In a vacuum station, a soft dust bag lies over the 48 mm opening to the suction fan. A foam filter disc, 83 mm across and 3 mm thick, covers that opening, and something must lie on the foam to keep the bag from being sucked into it while air still passes.

Foam and part sit loose inside a round rim on the chamber's floor, 84 mm in bore and 5.5 mm high. The bag rests on ribs 6 mm high around it, so nothing may stand above the rim. The owner lifts the part out by hand to change the foam. The air is dry and carries only fine dust. Yearly need: 100,000.

Loose, flat and cheap is what this needs, so it is a plain ABS moulding without clips. At 83.4 mm across it drops into the rim with 0.3 mm all round. At 2.2 mm thick it ends 0.3 mm below the rim's top when it lies on the foam.

Three rings of slots, each 7 mm wide, are crossed by eight arms 3 mm wide. Such narrow slots hold the bag's cloth back. They open about 2,860 mm², half of the face, against at most 1,810 mm² in the opening below. Only about 750 mm² of the slots lies straight over the opening, and the finger guard moulded in it covers about 220 mm² of that. The 530 mm² left is less than the 707 mm² of the 30 mm hole through which all the air comes to the bag, so the other slots have to help. They lie beyond the opening, so their air has to travel sideways through the foam.

The solid hub is 24 mm across and takes the sprue, from which the arms fill evenly. It covers a quarter of the opening, which I accept for a simple mould. All walls run straight through, so two mould halves are enough.

CAD program (FreeCAD, mm):

```python
"""Fan grille."""

import FreeCAD as App
import Part
from FreeCAD import Vector

HEIGHT = 2.2


def disc(d):
    return Part.makeCylinder(d / 2, HEIGHT)


def spoke(length, width, angle):
    box = Part.makeBox(length, width, HEIGHT, Vector(-length / 2, -width / 2, 0))
    return box.rotated(Vector(0, 0, 0), Vector(0, 0, 1), angle)


part = disc(83.4)
spokes = [spoke(90, 3, angle) for angle in (0, 45, 90, 135)]
slots = [disc(d).cut(disc(d - 14)).cut(spokes) for d in (38, 58, 78)]
part = part.cut(slots)

result = part
Part.show(result)
```
